Between the gear case and the end plate of a robot's ankle drive, this housing holds the motor's stator, takes its 1.2 N m peak reaction and leads its heat away. Measured back from the gear case's face: a bulkhead 49.98 mm across stands out by 1.5 mm and must be centred; the stator, 50 mm outside, has its iron at 6.5 to 20.5 mm and windings, up to 46.8 mm across, from 2.5 to 24.5 mm; the end plate brings a 50 mm spigot, 1 mm long, and seats at 26.5 mm. Four M2.5 screws pass from end to end at 27.5 mm from the axis, at 30, 150, 210 and 330 degrees round it. The shin's recess round the gear case is 67.6 mm across and ends 7 mm before this housing, and the yearly number is 1,000.

Bulkhead, stator and end plate must share one axis, because the rotor's bearings sit in the first and the last. A turned sleeve gives that in 6061, which also conducts the winding's heat well.

The rear bore is 50.02 mm and runs from the stator's front to the back face, so stator and end plate centre in the same cut. In front it narrows to 48.4 mm. That leaves a 0.8 mm shoulder as the stator's stop and still clears the windings. A 50 mm recess, 1.5 mm deep, takes the bulkhead.

The stator is bonded: 1.2 N m at 25 mm radius is 48 N over about 2,200 mm², a trivial shear, and a press fit would strain the thin wall. The outside is 60 mm because of the long screws. Their 2.9 mm holes then keep about 1 mm of metal on either side.

The part in build123d (millimetres):

```python
"""Ankle motor housing. z = 0 is the face by which the drive is mounted on the shin, and z points forward: the gear case's rear face, from which the brief measures, lies at z = -25.5, and this housing's back at z = -52."""

import math
from types import SimpleNamespace as Sizes
from build123d import *

SIDES = {1: "left", -1: "right"}
CLEAR = {2: 2.4, 2.5: 2.9, 3: 3.4, 4: 4.5, 5: 5.5, 6: 6.6}
PILOT_PLAY = 0.02
BEARINGS = {"6700": (10, 15, 4), "6801": (12, 21, 5), "6802": (15, 24, 5), "6001": (12, 28, 8), "GE15C": (15, 26, 12)}
KNURL = Sizes(teeth=18, over=0.09, under=0.2, step=0.5, past=1.5, length=6)  # on the end of a sun's shank, from the diameter of its bore, which steps down this far past the rotor's bearing
LIP, FLANGE, PILOT = 2, 5, 2  # housing's lip over the bearing; flange's thickness; how deep a link takes the flange
BULKHEAD, BEARING_LIP, END_PLATE, BOARD_LAND, CAP_SKIN = 3, 0.8, 2.5, 2, 1.5
LEG_BOARD = Sizes(d=82, t=1.6, screw_r=38, room=5.4, socket=(16, 5), socket_l=9, mouth=40, plug_l=16, cable=5.5, pins=(31.6, 6.5), hole=2, lead=1.6, lead_r=36.5, lead_pitch=3.2, amps=40,
                  magnet_d=26, probe=(33, 140), kind="Leg")
ARM_BOARD = Sizes(d=45, t=1.2, screw_r=20, room=4.3, socket=(10, 4), socket_l=6, mouth=21.5, plug_l=15, cable=3.6, pins=(16.1, 3.9), hole=1.2, lead=0.8, lead_r=19.5, lead_pitch=2, amps=14,
                  magnet_d=22, probe=(19.5, 146), kind="Arm")


def drive_sizes(**given):
    """Adds the levels along the axis, from front to back. ring: pitch and outer diameter; suns: pitch diameter, width and planets of the output and the input stage."""
    s = Sizes(**given)
    s.ratio = round(math.prod(1 + s.ring[0] / sun for sun, width, planets in s.suns))
    s.face = s.nose_h + FLANGE - LIP - PILOT  # of the link on the flange
    s.lip = s.nose_h - LIP
    s.gear = s.lip - s.bearing[2]
    s.plate = s.gear - 2  # the output carrier's back
    s.thread = s.lip - s.plate - 0.5  # depth of the bolts' holes in it
    s.middle = s.plate - s.suns[0][1]  # the middle carrier's front
    s.planets = s.middle - 1  # the input stage's front
    s.wall = s.planets - s.suns[1][1] - 0.5
    s.split = s.wall - BULKHEAD / 2
    s.knurl = s.wall - BEARING_LIP - BEARINGS[s.rotor_bearing][2] - KNURL.past
    s.coil = s.wall - BULKHEAD - 1
    s.stack = s.coil - (s.motor.length - s.motor.stack) / 2
    s.end = s.coil - s.motor.length - 1
    s.mouth = s.end - 1
    s.cap_h = BOARD_LAND + s.board.t + s.board.room + CAP_SKIN
    s.back = s.end - END_PLATE - s.cap_h
    return s


LEG = drive_sizes(
    name="Leg", kind="Leg", d=125, waist=120, nose_d=102, nose_h=10, bearing=(60, 90, 13), flange_d=66, gear_d=104, ring=(78, 86), module=0.65, suns=((26, 6, 5), (19.5, 3.5, 3)), shank=10, stem=3,
    motor=Sizes(d=100, stack=15, length=27, gap_d=75, bore=62, rim=2.5, slots=24, poles=28, rated=2.4, peak=6.7, rpm=2700, grams=(505, 177)),
    rotor_bearing="6802", board=LEG_BOARD, throat=96, coil_r=41, lead_hole=12, dome=(76, 3.5), cap_bore=105, spokes=5, windows=(25.5, 18), hollow=36,
    mount=Sizes(m=5, r=56.5, angles=range(15, 360, 30), used=(45, 75, 135, 225, 285, 315), depth=9),
    bolts=Sizes(m=6, r=25, angles=range(30, 360, 60)), pins=Sizes(d=6, angles=(0, 180)), centre=(4, 10),
    gear_screws=Sizes(m=3, r=48, angles=range(30, 360, 60), length=25), cap_screws=Sizes(m=3, r=57, angles=range(15, 360, 30), length=45, sunk=3))
SMALL = dict(kind="Arm", d=60, waist=60, nose_h=4, shank=6, stem=2, rotor_bearing="6700", board=ARM_BOARD, throat=48.4, coil_r=19.5, lead_hole=8.5, dome=None, cap_bore=46, spokes=0, windows=None, hollow=0, centre=(3, 8))
SMALL_CAP_SCREWS = dict(m=2.5, r=27.5, angles=(30, 150, 210, 330), sunk=3)
ANKLE = drive_sizes(
    name="Ankle", **SMALL, nose_d=55, bearing=(30, 55, 10), flange_d=36, gear_d=50, ring=(42, 46), module=0.5, suns=((12, 8, 4), (6, 4.5, 3)),
    motor=Sizes(d=50, stack=14, length=22, gap_d=35, bore=26, rim=1.6, slots=18, poles=20, rated=0.42, peak=1.2, rpm=5200, grams=(112, 49)),
    mount=Sizes(m=3, r=30.5, angles=range(30, 360, 60), used=range(30, 360, 60), depth=5), bolts=Sizes(m=5, r=11, angles=range(45, 360, 90)), pins=Sizes(d=4, angles=(0, 180)),
    gear_screws=None, cap_screws=Sizes(**SMALL_CAP_SCREWS, length=40))
DRUM_POCKETS = Sizes(wall=1.8, floor=2, bosses=(9, 7), tool=3.05)  # they lighten the leg drive's walls, between the screws
DRILLED_WALLS = {"Hip": range(0, 360, 10), "Arm": range(0, 360, 15)}  # these motor housings are drilled all round


def cos(a):
    return math.cos(math.radians(a))


def sin(a):
    return math.sin(math.radians(a))


def polar(r, a):
    return r * cos(a), r * sin(a)


def ring(r, angles):
    return [polar(r, a) for a in angles]


FLIP = Rot(X=180)


def outline(corners):
    """A face through corners (x, y), or (x, y, radius) where one is rounded."""
    points = [Vector(c[0], c[1]) for c in corners]
    ends, edges = [], []
    for before, at, after, corner in zip(points[-1:] + points[:-1], points, points[1:] + points[:1], corners):
        if len(corner) < 3:
            ends.append((at, at))
            continue
        a, b = (before - at).normalized(), (after - at).normalized()
        half = math.acos(a.dot(b)) / 2
        reach, middle = corner[2] / math.tan(half), (a + b).normalized() * (corner[2] / math.sin(half) - corner[2])
        ends.append((at + a * reach, at + b * reach))
        edges.append(Edge.make_three_point_arc(ends[-1][0], at + middle, ends[-1][1]))
    edges += [Edge.make_line(p[1], q[0]) for p, q in zip(ends, ends[1:] + ends[:1]) if (p[1] - q[0]).length > 1e-6]
    face = Face(Wire.combine(edges)[0])
    return face if face.normal_at().Z > 0 else -face


def disc(r, at=(0, 0)):
    return Pos(*at) * Face(Wire.make_circle(r))


def oblong(x0, x1, y0, y1, r=0):
    return outline([(x, y, r) if r else (x, y) for x, y in ((x0, y0), (x1, y0), (x1, y1), (x0, y1))])


def inset(shape, by):
    return Face(shape.faces()[0].outer_wire().offset_2d(-by))


def milled(shape, r):
    """A pocket's outline with its corners rounded for a cutter of radius r."""
    return inset(inset(shape, r), -r)


def slab(shape, z0, z1, at=Location()):
    """A sketch, extruded from one height to another."""
    return [at * Solid.extrude(Pos(0, 0, z0) * face, (0, 0, z1 - z0)) for face in shape.faces()]


def pocket(shape, z0, z1, at=Location()):
    add(slab(shape, z0, z1, at), mode=Mode.SUBTRACT)


def chamfered(profile):
    """A turned profile of corners (r, z), or (r, z, chamfer), as plain points."""
    points = []
    for before, at, after in zip(profile[-1:] + profile[:-1], profile, profile[1:] + profile[:1]):
        for other in (before, after) if len(at) > 2 else ():
            share = at[2] / math.dist(at[:2], other[:2])
            points.append((at[0] + (other[0] - at[0]) * share, at[1] + (other[1] - at[1]) * share))
        if len(at) == 2:
            points.append(at)
    return points


def turned(profile):
    return Solid.revolve(Plane.XZ * outline(chamfered(profile)), 360, Axis.Z)


def tube(bore, d, z0, z1, chamfer=0):
    ends = [(d / 2, z, chamfer) if chamfer else (d / 2, z) for z in (z0, z1)]
    return turned([(bore / 2, z0), *ends, (bore / 2, z1)])


def plain(d, depth):
    return tube(0, d, -depth, 0)


def spots(points, z, way=1, at=Location()):
    """Places for holes and screws that enter at height z, from above (1) or from below (-1)."""
    return [at * Pos(x, y, z) * (Location() if way > 0 else FLIP) for x, y in points]


def cut(hole, places):
    add([place * hole for place in places], mode=Mode.SUBTRACT)


def wall_pockets(s, p, bore, d, boss):
    """Between a drive's long screws."""
    step = 360 / len(s.cap_screws.angles)
    between = (disc(d / 2 - p.wall) - disc(bore / 2 + p.wall)) & oblong(0, d, -d, d)
    for k in SIDES:
        between -= Rot(Z=k * step / 2) * oblong(0, 2 * d, -k * boss / 2, k * 2 * d)
    return Compound([Rot(Z=a + step / 2) * milled(between, p.tool) for a in s.cap_screws.angles])


def motor_housing_profile(s):
    bore, back = s.motor.d / 2 + PILOT_PLAY / 2, s.wall - BULKHEAD
    pilot = [(s.throat / 2, back), (s.gear_d / 2, back)] if s.gear_d > s.throat else []
    return [(s.gear_d / 2, s.split, 0.3), (s.waist / 2, s.split, 0.3), (s.waist / 2, s.mouth, 0.3), (bore, s.mouth, 0.3), (bore, s.stack), (s.throat / 2, s.stack, 0.3), *pilot]


def long_screw_holes(s):
    return spots(ring(s.cap_screws.r, DRILLED_WALLS.get(s.name, s.cap_screws.angles)), s.split)


s = ANKLE

with BuildPart() as part:
    add(turned(motor_housing_profile(s)))
    cut(plain(CLEAR[s.cap_screws.m], s.split - s.mouth), long_screw_holes(s))
    if s is LEG:
        pocket(wall_pockets(s, DRUM_POCKETS, s.motor.d, s.waist, DRUM_POCKETS.bosses[1]), s.mouth, s.wall - BULKHEAD - 1)

result = part.part
```
